- Role: the middle shaft of a two-stage reduction in a small retract actuator. It joins a wheel to the pinion of the next stage.
- It spins on a fixed 1 mm steel pin, greased, at up to 8,100 rpm.
- Positions along the pin, from the post at one end:
  - driven gear, 0.25 to 1.85, 3.75 mm off axis: 17 teeth, module 0.3, 25 degrees, profile shift -0.3;
  - the wheel that turns this part: 2 mm bore, 1.6 wide, to sit between 2.25 and 4.35;
  - a wall at 4.45.
- Step-down to the driven gear: 17 to 8.
- Torque: 3 mN m rated, 6 stalled.
- Wheel and pinion must stay locked together, and the part must still turn freely once they are.
- 40,000 pieces a year.

Running on a steel pin at 8,100 rpm makes this a bearing as well as a gear, hence phosphor bronze. Eight teeth of module 0.3 would be undercut in the ordinary form, so the profile is shifted by +0.3 at 25 degrees. The root is then 1.83 mm across, and the 1.05 mm bore leaves a wall of 0.39 mm.

That thin wall settles how the wheel is held. The teeth are hobbed from end to end over a blank already turned down to 2.025 mm for the last 1.8 mm, which leaves low splines that bite into the wheel's 2 mm bore. The press is only 0.025 mm, because a tighter one would squeeze the bore onto the pin.

The full teeth are 2.55 mm long. They cover the driven gear and end in a shoulder that places the wheel. The overall length of 4.35 mm leaves about 0.1 mm of end play.

The model, in OpenSCAD:

```openscad
// Layshaft pinion. The teeth run on, turned down, as splines that bite into the wheel's bore.

$fn = 96;
eps = 0.01;

BREAK = 0.1;
MODULE = 0.3;
PINION_TEETH = 8;
WHEEL_TEETH = 17;
PRESSURE_ANGLE = 25;
SHIFT = 0.3;
TOPPING = 0.02;  // the pinions' tips are turned down to a land of 0.08
LAY_Y = MODULE * (PINION_TEETH + WHEEL_TEETH) / 2;
WHEEL_BORE = 2;
LAY_L = 4.35;
LAY_TEETH_L = 2.55;
LAY_BORE = 1.05;
LAY_SEAT_D = WHEEL_BORE + 0.025;

FLANK_STEPS = 16;
ROOT_STEPS = 4;

function degrees(a) = a * 180 / PI;
function involute(a) = degrees(tan(a)) - a;
function polar(r, a) = [r * cos(a), r * sin(a)];

// A solid of revolution about z from its (radius, z) outline.
module turned(points) {
    rotate_extrude() polygon(points);
}

// Involute teeth; the first tooth points along x.
module spur(teeth) {
    pitch = MODULE * teeth / 2;
    tip = MODULE * (teeth / 2 + 1 + SHIFT) - TOPPING;
    base = pitch * cos(PRESSURE_ANGLE);
    root = pitch + MODULE * (SHIFT - 1.25);
    thick = MODULE * (PI / 2 + 2 * SHIFT * tan(PRESSURE_ANGLE));
    half_at_base = degrees(thick / 2 / pitch) + involute(PRESSURE_ANGLE);
    radii = [for (k = [0 : FLANK_STEPS]) base + (tip - base) * pow(k / FLANK_STEPS, 1.5)];
    flank = [for (r = radii) [r, half_at_base - involute(acos(min(base / r, 1)))]];
    // half of the tooth at the root, where the hob's tip has left the gap
    foot = 180 / teeth - degrees(MODULE * (PI / 4 - tan(PRESSURE_ANGLE)) / root);
    step = 360 / teeth;

    polygon([
        for (k = [0 : teeth - 1])
            let (mid = k * step)
            each concat(
                [for (p = flank) polar(p[0], mid - p[1])],
                [polar(tip, mid)],
                [for (i = [FLANK_STEPS : -1 : 0]) polar(flank[i][0], mid + flank[i][1])],
                [for (i = [0 : ROOT_STEPS])
                    polar(root, mid + foot + (step - 2 * foot) * i / ROOT_STEPS)]
            )
    ]);
}

seat = LAY_SEAT_D / 2;

module blank() {
    turned([
        [0, 0], [LAY_Y, 0], [LAY_Y, LAY_TEETH_L], [seat, LAY_TEETH_L],
        [seat, LAY_L - BREAK], [seat - BREAK, LAY_L], [0, LAY_L]
    ]);
}

module pinion() {
    difference() {
        intersection() {
            linear_extrude(height = LAY_L) spur(PINION_TEETH);
            blank();
        }
        translate([0, 0, -eps]) cylinder(h = LAY_L + 2 * eps, r = LAY_BORE / 2);
    }
}

pinion();
```
